- A dark, glossy eye in the nose of a toy quadcopter, so that the pilot can tell front from back. Nothing has to be seen through it.
- Datum: its own axis and the inner face of the lip in front of it.
- The surrounding ring has a 10.5 mm bore behind a lip that is open to 9.6 mm.
- Two upright ribs, 1 mm wide and 3.7 to 4.7 mm either side of the axis, stand 2.8 mm behind the lip. They reach up to 2.3 mm below the axis.
- Put in from behind, before the body is closed.
- Loads: its own weight, and knocks in 1.5 m falls.
- Quantity: 200,000 a year.

Lip and ribs can hold this part between them, so it needs no glue or clip, only the right length. It is 2.7 mm long in a 2.8 mm space.

A solid plug of that length would be thick and slow to cool. I make a cup instead: a front wall about 1 mm thick and a 1.0 mm skirt that runs back to the ribs. At 10.3 mm across it has 0.1 mm of play a side in the bore, and the lip covers its edge.

Smoked polystyrene comes out of the mould dark and glossy, with no coating. The front is sunk 0.15 mm inside its rim and carries a small raised ring, which makes it look like a lens.

The model, in CadQuery:

```python
"""Nose window. A cup, shut in between the ring's lip and two ribs of the lower shell."""

import cadquery as cq

WALL = 1.0
RING_DEEP = 2.1
WINDOW_D = 10.3
WINDOW_T = 1.1
WINDOW_SUNK = 1.6
RING_BACK = 2.2
WINDOW_L = RING_DEEP - WINDOW_SUNK + RING_BACK

r = WINDOW_D / 2
window = (
    cq.Workplane("XZ")
    .polyline([
        (0, -WINDOW_T),
        (r - WALL - 0.05, -WINDOW_T),
        (r - WALL, -WINDOW_L),
        (r, -WINDOW_L),
        (r - 0.03, -0.1),
        (r - 0.1, 0),
        (r - 1.1, 0),
        (r - 1.3, -0.15),
        (1.1, -0.15),
        (0.9, 0.1),
        (0.55, 0.1),
        (0.45, -0.15),
        (0, -0.15),
    ])
    .close()
    .revolve(360, (0, 0, 0), (0, 1, 0))
)

result = window
```
